The hydraulic ram of a 350 kg scissor lift table pushes back on the base through a 20 mm pin held in two of these parts, so 4,000 are needed a year. They hang from a 60 x 60 mm cross beam with 16 mm corner radii; the pin's axis lies 30 mm below the beam's underside and 20 mm behind its front face, and each part is centred 52 mm from the table's middle plane, beside a ram unit whose side is 45 mm out and which swings about 3 degrees. At lift-off each takes 23.5 kN, directed rearward and 21 degrees downward, and 1.5 times that should leave nothing bent.

The pin sits below the beam and is pushed rearward, so the lug is both shoved back and turned about the beam. I hook it round the beam's lower front corner. One leg, 25 mm wide, rises 42 mm up the front face, so the push bears on that face and the welds there have height to resist the turning. The foot runs back under the beam to where its flat underside ends.

The lug is 10 mm S355, laser-cut. The pin bears with 23,500 / (20 x 10) = 118 MPa. At the beam's underside the lug is 69 mm long, and the rearward 22 kN bends it by 22,000 x 30 / (10 x 69² / 6) = 83 MPa. Round the pin the radius is 22 mm, which leaves 12 mm of metal. The inner face is 2 mm clear of the ram unit.

Both bores are reamed in line after welding, so the pin enters freely.

Local peaks at the weld corners are estimated at up to 260 MPa. At 1.5 times the load they would just pass yield, so this spot has to be tested.

The part in CadQuery (millimetres):

```python
"""Pump lug."""

from math import acos, atan2, cos, hypot, sin
import cadquery as cq

BAR = 10
PIN = 20
BASE_Z = 170
FLOOR_L = 170
BEAM, BEAM_WALL = 60, 8
PUMP_X, PUMP_Z, PUMP_LUG_R = 210, 80, 22
PUMP_LUG_FRONT = 255
PUMP_LUG_TOP = 152


def tangent_point(x, y, side):
    """Where the line from (x, y) touches the lug's round end; side is 1 or -1."""
    angle = atan2(y, x) + side * acos(PUMP_LUG_R / hypot(x, y))
    return PUMP_LUG_R * cos(angle), PUMP_LUG_R * sin(angle)


under, top, front = BASE_Z - BEAM - PUMP_Z, PUMP_LUG_TOP - PUMP_Z, FLOOR_L + BEAM - PUMP_X
tail, ear = front - BEAM + 2 * BEAM_WALL, PUMP_LUG_FRONT - PUMP_X
corner = 2 * BEAM_WALL  # the beam's outer corner radius
start, end = tangent_point(ear, under, -1), tangent_point(tail, under, 1)

result = (
    cq.Workplane("XY")
    .moveTo(*start)
    .lineTo(ear, under)
    .lineTo(ear, top)
    .lineTo(front, top)
    .lineTo(front, under + corner)
    .tangentArcPoint((front - corner, under), relative=False)
    .lineTo(tail, under)
    .lineTo(*end)
    .threePointArc((0, -PUMP_LUG_R), start)
    .close()
    .moveTo(0, 0)
    .circle(PIN / 2)
    .extrude(BAR / 2, both=True)
)
```
